The plate that rides up and down a column and carries a turning arm on its front.

Datum: centre of the front face, x across, z up.
- Front: a slewing ring 796 in diameter, with forty M12 bolts on a 768 circle.
- Back: eight guide blocks, 90 wide, at x ±327, z ±216 and ±346. Each has four M10 threads, 72 across and 52 along.
- Back: a gearmotor at x -137, z -219, with a 150 spigot and eight M12 bolts on a 190 circle. Its pinion reaches through to the ring.
- Back: a lifting bracket with eight M16 screws at x ±22 and ±62, z 52 and 203.
- A cable passes through the centre.
- Front: a slip ring round that cable, with four M6 screws on a 114 circle.
- Front: an insulated track for the welding return, with four M8 plastic screws on a 184 circle. On the same circle, at x -92, z 0 and x -46, z -80, two live copper studs 20 thick pass through the plate and must not touch it.
- Front: a pointer with two M5 screws at x -388 and -375, z 283.
- Four of the arm's M12 bolts go in from behind, through the plate, on a 690 circle at 40, 49, 301 and 310 degrees (from +x toward +z). Their heads are 18 wide.
- An M12 switch passes through at x -170, z -30.
- Back: an M8 grease fitting at x 0, z -320, which feeds the ring's teeth through the plate, and a grease distributor with two M6 screws at x 190, z ±40.
- Back: two bellows strips, each with four M6 screws at x ±70 and ±210, z 405 and -405.
- It takes about 50 kN m of overhang and 47 kN of weight.
- Spatter reaches its front. 20 a year.

Ring and guides must sit true to each other, so this is one thick plate, milled on both sides, instead of a welded frame. It measures 800 by 840 by 40 mm, in S355.

The threads set the 40 mm. The M16 holes for the bracket, with 28 mm of thread, end about 3 mm short of the front, and the ring's M12 holes have 25 mm of thread and stay blind too.

The ring sits in a seat milled 3 mm deep, which centres it. On the back, two strips 94 wide and a round seat for the gearmotor are skimmed by 1 mm. Some of the block screws lie under the ring, so their counterbores are 14 deep: a 10 mm head then ends 1 mm below the ring's seat. The outline is plasma-cut first, and the screw holes are drilled in a jig.

The part in CadQuery (millimetres):

```python
"""Carriage plate, seen from the front: x across, y up (the brief's z). Its front is z = 0, its back z = -40."""

import math
import cadquery as cq


def sin(degrees):
    return math.sin(math.radians(degrees))


def cos(degrees):
    return math.cos(math.radians(degrees))


def tan(degrees):
    return math.tan(math.radians(degrees))


def circle(r, angles, centre=(0, 0)):
    return [(centre[0] + r * cos(a), centre[1] + r * sin(a)) for a in angles]


def spaced(count, start=0):
    return [start + 360 * k / count for k in range(count)]


def grid(xs, ys):
    return [(x, y) for x in xs for y in ys]


def both(value):
    return (-value, value)


ARM_TURN = 5
CARRIAGE_W, CARRIAGE_H, CARRIAGE_T, CARRIAGE_R = 800, 840, 40, 12
SKIM = 1  # depth of the machined seats on its back
SEAT_Y = CARRIAGE_T - SKIM
RAIL_X = 327
BLOCK_W = 90
BLOCK_ALONG, BLOCK_ACROSS, BLOCK_Z = 52, 72, (-346, -216, 216, 346)
BLOCK_SEAT_W, BLOCK_SINK = BLOCK_W + 4, 14
BLOCK_SCREWS = [(x + dx, z + dz) for x, z in grid(both(RAIL_X), BLOCK_Z) for dx, dz in grid(both(BLOCK_ACROSS / 2), both(BLOCK_ALONG / 2))]
LEVEL_R = 173
LEVEL_ANGLE = 190
LEVEL_SWITCH = circle(LEVEL_R, [LEVEL_ANGLE])[0]
POINTER_Z = 283
POINTER_SCREWS = (-388, -375)
STRIP_SCREWS = (-210, -70, 70, 210)
STRIP_Z = CARRIAGE_H / 2 - 15
FORK_SCREWS = grid((-62, -22, 22, 62), (52, 203))
MODULE = 6
RING_PILOT = 3
MAIN_OUTER_R, MAIN_RACE_R, MAIN_OUTER_BOLT_R, MAIN_INNER_BOLT_R, MAIN_BOLTS = 398, 364, 384, 345, 40
MAIN_TEETH = 106
PINION_TEETH = 20
MAIN_OUTER_BOLTS = circle(MAIN_OUTER_BOLT_R, spaced(MAIN_BOLTS))
REAR_BOLT_ANGLES = (45, 54, 306, 315)
ACCESS_D = 20
ACCESS_HOLES = circle(MAIN_INNER_BOLT_R, [a - ARM_TURN for a in REAR_BOLT_ANGLES])  # four of the arm's bolts and their driver pass here from behind, with the arm turned by ARM_TURN
TEETH_PORT = (0, -320)
ARM_PINION_ANGLE = 238
ARM_PINION = circle(MODULE * (MAIN_TEETH - PINION_TEETH) / 2, [ARM_PINION_ANGLE])[0]
GEAR_PILOT_D = 150
GEAR_SEAT_D = 224
GEAR_SCREWS = circle(95, spaced(8, 22.5))
TRACK_SCREWS = circle(92, spaced(6, 180))
STUDS, INSULATING_SCREWS = TRACK_SCREWS[:2], TRACK_SCREWS[2:]
STUD_HOLE = 25
SLIP_SCREWS = circle(57, spaced(4, 45))
SLIP_BORE = 30
DISTRIBUTOR_AT = (190, 0)
DISTRIBUTOR_SCREWS = grid((0,), both(40))
PITCH = {4: 0.7, 5: 0.8, 6: 1, 8: 1.25, 10: 1.5, 12: 1.75, 14: 2, 16: 2, 20: 2.5, 22: 1.5, 25: 1.5, 32: 1.5}
TAP_DRILL = {4: 3.3, 5: 4.2, 6: 5, 8: 6.8, 10: 8.5, 12: 10.2, 14: 12, 16: 14, 20: 17.5, 25: 23.5, 32: 30.5}
CLEARANCE = {4: 4.5, 5: 5.5, 6: 6.6, 8: 9, 10: 11, 12: 13.5, 14: 15.5, 16: 17.5}


class Holes:
    """Like holes in one face, whose normal points out of the metal; depth is that of the full diameter."""

    def __init__(self, face, at, d, depth, thread=0, thread_l=0, counterbore=()):
        self.face = face
        self.at = at
        self.d = d
        self.depth = depth
        self.thread = thread
        self.thread_l = thread_l
        self.counterbore = counterbore


def top(z):
    return cq.Plane(origin=(0, 0, z), xDir=(1, 0, 0), normal=(0, 0, 1))


def under(z):
    """The underside at z; its points keep their x, but their y is reversed."""
    return cq.Plane(origin=(0, 0, z), xDir=(1, 0, 0), normal=(0, 0, -1))


def seen_from(face, at):
    return [(x, -y) for x, y in at] if face.zDir.z < -0.99 else list(at)


def tapped(face, at, d, length, depth=None):
    return Holes(face, seen_from(face, at), TAP_DRILL[d], depth or length + 3 * PITCH[d], d, length)


def clear(face, at, d, thickness, **more):
    return Holes(face, seen_from(face, at), CLEARANCE[d], thickness + 1, **more)


def around(centres, points):
    return [(x + dx, y + dy) for x, y in centres for dx, dy in points]


CARRIAGE_CLAMP_HOLES = [tapped(top(0), SLIP_SCREWS, 6, 16, CARRIAGE_T + 1), tapped(top(0), INSULATING_SCREWS, 8, 16, CARRIAGE_T + 1)]
CARRIAGE_HOLES = [
    tapped(top(-RING_PILOT), MAIN_OUTER_BOLTS, 12, 25),
    clear(top(0), BLOCK_SCREWS, 10, CARRIAGE_T, counterbore=(18, BLOCK_SINK)),
    tapped(under(-SEAT_Y), around([ARM_PINION], GEAR_SCREWS), 12, 25),
    Holes(top(0), ACCESS_HOLES, ACCESS_D, CARRIAGE_T + 1),
    Holes(top(0), STUDS, STUD_HOLE, CARRIAGE_T + 1),
    Holes(top(0), [LEVEL_SWITCH], 12.5, CARRIAGE_T + 1),
    tapped(under(-CARRIAGE_T), [TEETH_PORT], 8, 10, CARRIAGE_T + 1),
    tapped(top(0), grid(POINTER_SCREWS, (POINTER_Z,)), 5, 12),
    tapped(under(-CARRIAGE_T), grid(STRIP_SCREWS, both(STRIP_Z)) + around([DISTRIBUTOR_AT], DISTRIBUTOR_SCREWS), 6, 14),
    tapped(under(-CARRIAGE_T), FORK_SCREWS, 16, 28, 33),
]


def revolved(*profile):
    """A half section of (radius, z) points, revolved about z."""
    return cq.Workplane("XZ").polyline(profile).close().revolve(360, (0, 0, 0), (0, 1, 0)).val()


def drill(body, groups):
    for holes in groups:
        r = holes.d / 2
        mouth = [(r, 0)]
        if holes.thread:
            mouth = [(holes.thread / 2, 0), (holes.thread / 2, -holes.thread_l), (r, -holes.thread_l)]
        elif holes.counterbore:
            mouth = [(holes.counterbore[0] / 2, 0), (holes.counterbore[0] / 2, -holes.counterbore[1]), (r, -holes.counterbore[1])]
        tool = revolved((0, 0), *mouth, (r, -holes.depth), (0, -holes.depth - r / tan(59)))
        tools = cq.Workplane(holes.face).pushPoints(holes.at).eachpoint(lambda place: tool.moved(place), useLocalCoordinates=True)
        body = body.cut(tools)
    return body


plate = (
    cq.Workplane("XY")
    .rect(CARRIAGE_W, CARRIAGE_H)
    .extrude(-CARRIAGE_T)
    .edges("|Z")
    .fillet(CARRIAGE_R)
    .pushPoints([(0, 0)])
    .circle(SLIP_BORE / 2)
    .cutBlind(-CARRIAGE_T)
    .pushPoints([ARM_PINION])
    .circle(GEAR_PILOT_D / 2)
    .cutBlind(-CARRIAGE_T)
)

# seat and pilot of the main ring
plate = plate.cut(cq.Workplane("XY").circle(MAIN_OUTER_R).circle(MAIN_RACE_R - 2).extrude(-RING_PILOT))

# seats of the guide blocks and the gearmotor
back = top(-CARRIAGE_T)
plate = plate.cut(cq.Workplane(back).pushPoints(grid(both(RAIL_X), (0,))).rect(BLOCK_SEAT_W, CARRIAGE_H).extrude(SKIM))
plate = plate.cut(cq.Workplane(back).pushPoints([ARM_PINION]).circle(GEAR_SEAT_D / 2).extrude(SKIM))

plate = drill(plate, CARRIAGE_CLAMP_HOLES + CARRIAGE_HOLES)

result = plate
```
